We need 100 a year of a housing that holds gear, motor and tail bearing of a robot's shoulder joint in line. Distances run back from the reducer's flange face. The reducer has a 164 mm flange with twelve M6 clearance holes on a 153 mm circle and a 136 mm body 36 mm long. The stator is 115 mm in diameter and lies from 47 to 72 mm, its windings to 78.5. The shaft's 25 x 37 x 7 bearing has its front at 81 mm and a 1.4 mm wave washer behind. The arm's casting has a 142 mm bore and a face at 6 mm, against which the M6 screws clamp everything; 802 N m passes there at peak. A 6 mm dowel stands in that face, on the screws' circle and midway between two of them, and reaches into the reducer's flange. A 78 mm brake sits at 92 mm on three M3 screws on a 68 mm circle, and a cap with an 80 mm bore lands at 90.5 mm, held by three M3 screws on an 86 mm circle. Motor leads leave rearward, 47 mm from the axis, and a sensor lead sideways at 39 to 44 mm.

Motor and gear only run well if their seats share one axis, so I turn the shell from 6061 and cut the reducer bore, stator bore and bearing seat in one chucking.

The joint's torque doesn't pass along the barrel. The 6 mm flange is clamped between reducer and casting, so the barrel only resists the motor's own few newton metres. It can be 3 mm thick round the reducer. The stator is smaller, which leaves 13.4 mm of wall there to carry its heat away.

The stator is bonded into a 115.06 mm bore and stops on a 112 mm step. The bearing seat is 37.025 mm wide and 8.4 mm deep, for bearing and washer, so the bearing can float. The 11 mm end wall takes the brake's screws and a 9.5 mm hole for the motor leads. A 79.94 mm boss centres the cap.

The casting's bore fits closely round the barrel, so the sensor lead leaves through a window and runs back in a groove 5 mm wide and 2.5 mm deep.

The model, in CadQuery:

```python
"""Motor shell 40."""

import cadquery as cq

PITCH = {2.5: 0.45, 3: 0.5, 4: 0.7, 5: 0.8, 6: 1, 8: 1.25, 10: 1.5}
CLEAR = {2.5: 2.9, 3: 3.4, 4: 4.5, 5: 5.5, 6: 6.6, 8: 9, 10: 11}
BEARINGS = {6805: (25, 37, 7), 6803: (17, 26, 5), 6801: (12, 21, 5)}  # bore, outside, width
WAVE_H = 1.4
SLIP = 0.06
BOND = 0.06
BOLTS = 12
DOWEL_ANGLE = 15
MOTOR_ANGLE = 60
CAP_ANGLE = 103
BRAKE_ANGLE = 180
GROOVE_W, GROOVE_DEPTH = 5, 2.5  # along the motor shell, for the torque sensor's lead
CAP_PILOT = 1.5

# A drive's z runs toward its output from the underside of the reducer's flange.
collar, wall, small, cap_bore, board_pcd = 6, 11, 3, 80, 86
od, pcd, screw, body, depth = 164, 153, 6, 136, 36
shell_d, motor, stack, coil = 142, 115, 25, 6.5
lead_r, brake_pcd, lead_hole = 47, 68, 9.5

_, bearing, bearing_w = BEARINGS[6805]
input_z = -depth - 8
stack_top = input_z - 3
stack_end = stack_top - stack
wall_z = stack_end - coil - 2.5
washer_z = wall_z - bearing_w - WAVE_H
back_z = wall_z - wall
land_z = back_z + CAP_PILOT
window = (-depth - 3, -depth - 8)


def lathed(profile):
    """A body of revolution from corners (diameter, z) or (diameter, z, chamfer)."""
    spots, points = [cq.Vector(p[0] / 2, p[1]) for p in profile], []
    for k, (p, spot) in enumerate(zip(profile, spots)):
        if len(p) > 2:
            points += [spot + (spots[j % len(spots)] - spot).normalized() * p[2] for j in (k - 1, k + 1)]
        else:
            points.append(spot)
    return cq.Workplane("XZ").polyline(points).close().revolve(360, (0, 0), (0, 1))


def ring(pcd, count, z=0, start=0):
    return cq.Workplane("XY", origin=(0, 0, z)).polarArray(pcd / 2, start, 360, count)


def thread_hole(d, depth):
    """A blind thread, with the tap drill's run-out below it."""
    core, floor = d - PITCH[d], depth + 2 * PITCH[d]
    return lathed([(0, 0), (d, 0), (d, depth), (core, depth), (core, floor), (0, floor + 0.3 * core)])


barrel, rim, seat, bore = shell_d - SLIP, motor - 3, bearing + 0.025, bearing - 6
shell = lathed([
    (od, 0, 0.3), (od, -collar, 0.3), (barrel, -collar), (barrel, land_z, 0.8),
    (cap_bore - SLIP, land_z), (cap_bore - SLIP, back_z, 0.4), (bore, back_z, 0.3),
    (bore, washer_z), (seat, washer_z), (seat, wall_z, 0.5), (rim, wall_z), (rim, stack_end),
    (motor + BOND, stack_end), (motor + BOND, -depth - 1, 0.5), (body, -depth - 1), (body, 0, 0.5),
])
shell = (
    shell
    .cut(ring(pcd, BOLTS).circle(CLEAR[screw] / 2).extrude(-collar))
    .cut(ring(pcd, 1, 0, DOWEL_ANGLE).circle((screw + 0.1) / 2).extrude(-collar))
    .cut(ring(brake_pcd, 3, back_z, 30).circle(small / 2).extrude(wall))
    .cut(ring(2 * lead_r, 1, back_z, MOTOR_ANGLE).circle(lead_hole / 2).extrude(wall))
)

thread = thread_hole(small, 7).val()
cap_screws = ring(board_pcd, 3, land_z, CAP_ANGLE)
shell = shell.cut(cap_screws.eachpoint(lambda loc: thread.moved(loc), True))

# End and depth of the groove and of the window through which the torque sensor's lead leaves the shell.
lead_way = [(back_z - GROOVE_W, GROOVE_DEPTH), (window[1], (shell_d - motor) / 2 + 0.5)]
for end, cut_depth in lead_way:
    slot = (
        cq.Workplane(cq.Plane((shell_d / 2, 0, (window[0] + end) / 2), (0, 0, 1), (1, 0, 0)))
        .slot2D(window[0] - end + GROOVE_W, GROOVE_W)
        .extrude(-cut_depth)
        .rotate((0, 0, 0), (0, 0, 1), BRAKE_ANGLE)
    )
    shell = shell.cut(slot)

result = shell
```
